The rotating half of a small direct-drive gimbal motor carries the magnets and drives the next link of the camera mount.

Take z = 0 at the motor's mounting face. The fixed half has a flange of 25 mm that ends at z = 4, and a bearing tube of 11.8 mm that ends at z = 10.8. On the upper bearing lies a spring washer that must be held at 0.3 mm height. The hollow shaft, of stainless steel 303 with a 4.4 mm bore, has a shoulder at z = 11.1 and above it a seat of 5.53 mm up to z = 13.5.

The magnet ring is 23.35 mm across outside, from z = 4.6 to 9.5. The link lies on your piece at z = 12, with a 10.1 mm hole for centring and three M1.6 screws on a 15.6 mm circle that reach in 2.3 mm.

Torque is 0.04 N m at most, but any wobble shows in the picture. Outdoors, light rain. We need 45,000 a year.

Wobble decides this part. Magnet bore and shaft seat must share one axis, so both are turned in one chucking from 6061 bar. The piece is then anodised.

The shaft seat is 5.52 mm, measured after anodising, for a 5.53 mm shaft. A 5.5 mm seat is too tight: 0.03 mm of grip puts about 550 MPa into the shaft's 0.57 mm wall, and annealed 303 yields near 240 MPa, so the shaft can be crushed out of true. With 0.01 mm of grip the stress is about 180 MPa, and the fit still holds over 0.3 N m. Yield begins at about 0.013 mm, so no seat may come out under 5.517 mm. Pressed up to the shoulder, the bell's underside stands at z = 11.1 and holds the spring washer at its 0.3 mm.

Above the bearing tube only 0.9 mm of wall remains. Further out the roof comes down to z = 9.5 and is 2.5 mm thick, so the three M1.6 threads get the full reach of their screws. That lower face also sets the magnet ring's height.

The ring is glued into a 23.4 mm bore with 0.05 mm of room. The rim round it is 0.8 mm thick and ends 0.4 mm above the fixed flange: free to turn, and narrow enough to shed spray.

A 10 mm hub rises 1.5 mm above the top face. It centres the link and lengthens the press fit to 2.4 mm.

CAD program (build123d, mm):

```python
"""Gimbal motor bell."""

import math
from build123d import *

JOINT_D, JOINT_H, JOINT_FLANGE, JOINT_WALL_Z = 25, 12, 4, 9.5
JOINT_TOP = 10.8
JOINT_BORE = 23.4
PRELOAD_GAP = 0.3
JOINT_HUB = 10
HUB_BORE = 5.52  # after anodising; a tighter seat crushes the hollow shaft
HUB_END = 13.5
BELL_CIRCLE = 7.8


def rise(angle):
    return math.tan(math.radians(angle))


def polar(radius, angle):
    return radius * math.cos(math.radians(angle)), radius * math.sin(math.radians(angle))


def outline(points, z=0, inset=0):
    """A closed wire through corners (x, y) or (x, y, radius), moved inward by inset."""
    corners = [Vector(p[0], p[1], z) for p in points]
    hand = math.copysign(1, sum(a.cross(b).Z for a, b in zip(corners, corners[1:] + corners[:1])))
    turns = []
    for k, corner in enumerate(corners):
        come, go = (corner - corners[k - 1]).normalized(), (corners[(k + 1) % len(corners)] - corner).normalized()
        corner += Vector(0, 0, hand).cross(come + go) * (inset / (1 + come.dot(go)))
        r = points[k][2] if len(points[k]) > 2 else 0
        if r:
            r = max(r - inset * math.copysign(1, come.cross(go).Z * hand), 0.2)
            half = math.acos(come.dot(go)) / 2
            turns.append((corner - come * r * math.tan(half), corner + (go - come).normalized() * r * (1 / math.cos(half) - 1), corner + go * r * math.tan(half)))
        else:
            turns.append((corner,))
    edges = []
    for turn, after in zip(turns, turns[1:] + turns[:1]):
        if len(turn) > 1:
            edges.append(Edge.make_three_point_arc(*turn))
        edges.append(Edge.make_line(turn[-1], after[0]))
    return Wire(edges)


def turned(profile):
    """A solid of revolution about Z from corners (radius, z)."""
    return Solid.revolve(Face(Plane.XZ * outline(profile)), 360, Axis.Z)


def peg(d, z0, z1, draft=0, at=(0, 0)):
    """Round, d across at z0, narrowing toward z1 by the draft."""
    return Pos(at[0], at[1]) * turned([(0, z0), (d / 2, z0), (d / 2 - abs(z1 - z0) * rise(draft), z1), (0, z1)])


def cut(*tools):
    add(list(tools), mode=Mode.SUBTRACT)


def bore(holes):
    """Cuts holes, each given as a place whose Z points into the work, a diameter and a depth."""
    cut(*(place * peg(d, -0.1, depth) for place, d, depth in holes))


def circle_of(radius, start=0, count=3):
    return [polar(radius, start + 360 * k / count) for k in range(count)]


FLIP = Rot(180, 0, 0)


def lathe_piece(profile):
    """Revolves a half section of corners (radius, z) in the piece being built."""
    with BuildSketch(Plane.XZ) as section:
        Polygon(*profile, align=None)
    revolve(section.sketch, axis=Axis.Z)


def down_holes(z, d, depth, places):
    return [(Pos(x, y, z) * FLIP, d, depth) for x, y in places]


HUB_SEAT = JOINT_TOP + PRELOAD_GAP
JOINT_BELL = [(HUB_BORE / 2, HUB_SEAT), (6.3, HUB_SEAT), (6.3, JOINT_WALL_Z), (JOINT_BORE / 2, JOINT_WALL_Z), (JOINT_BORE / 2, JOINT_FLANGE + 0.4), (JOINT_D / 2, JOINT_FLANGE + 0.4), (JOINT_D / 2, JOINT_H - 0.3), (JOINT_D / 2 - 0.3, JOINT_H),
              (JOINT_HUB / 2, JOINT_H), (JOINT_HUB / 2, HUB_END - 0.3), (JOINT_HUB / 2 - 0.3, HUB_END), (HUB_BORE / 2, HUB_END)]


def gimbal_bell_holes():
    return down_holes(JOINT_H, 1.6, 3, circle_of(BELL_CIRCLE))


with BuildPart() as bell:
    lathe_piece(JOINT_BELL)
    bore(gimbal_bell_holes())

result = bell.part
```
